At the back of a granulator's frame, one piece has to tie the two side plates together and take the pull of the belt-tensioning screws. Please design it for 300 machines a year.

The side plates' inner faces are 334 mm apart. An 8 mm deck meets the piece's front face, with its top level with the piece's top edge; take that edge and the middle of the frame as datums. Two M10 screws pass through from behind, at 5 mm left and 135 mm right of the middle, both 30.5 mm down. Their heads bear on the outside through 20 mm washers and draw the motor back by two tapped bars, 35 mm high, which lie against the deck's underside. A lock nut on each screw bears on the plate's inside. The belts sit outboard, so the right screw can pull with 3.5 kN. The frame is welded and painted, and is rolled over workshop floors, so it must not rack.

The worst spot is the right screw, 22.5 mm below the deck's underside. I treat the plate there as a 65 mm wide strip held by the deck. At 8 mm thickness the stress is 3,500 × 22.5 / (65 × 8²/6) = 114 MPa, about half the yield of S235. At 5 mm it would be 291 MPa and the plate would bend, so 8 mm stays.

The plate is 334 mm wide to fit between the sides. Its depth is free. I make it 150 mm, which gives a long weld down each side plate and keeps the frame square when it is pushed.

Two 11 mm holes clear the M10 screws. They need no thread, because the screws must turn freely in the plate while they draw the motor. The part is a flat laser blank with no folds.

The model, in FreeCAD:

```python
"""Rear plate.

The origin is the middle of the outer face: x to the right as seen from the front, y up, z toward the deck. The top edge is at y = 75.
"""

import FreeCAD as App
import Part
from FreeCAD import Vector

CLEAR = {4: 4.5, 5: 5.5, 6: 6.6, 8: 9, 10: 11}
FRAME_X, FRAME_T = 167, 8  # inner face, plate
DECK_Z = 388
MOTOR_X = 205
FEET_B = 140
FEET_C = 70
FEET_X = (MOTOR_X - FEET_C - FEET_B, MOTOR_X - FEET_C)
REAR_PLATE_H = 150
BAR_H = 35
JACK_DROP = 5  # below the bar's middle, which leaves a spanner room at the lock nut
REAR_PLATE_Z = DECK_Z - REAR_PLATE_H / 2
BAR_Z = DECK_Z - FRAME_T - BAR_H / 2
JACK_HOLES = [Vector(x, BAR_Z - JACK_DROP - REAR_PLATE_Z, 0) for x in FEET_X]

plate = Part.makeBox(2 * FRAME_X, REAR_PLATE_H, FRAME_T, Vector(-FRAME_X, -REAR_PLATE_H / 2, 0))
for point in JACK_HOLES:
    plate = plate.cut(Part.makeCylinder(CLEAR[10] / 2, FRAME_T, point))

result = plate
Part.show(result)
```
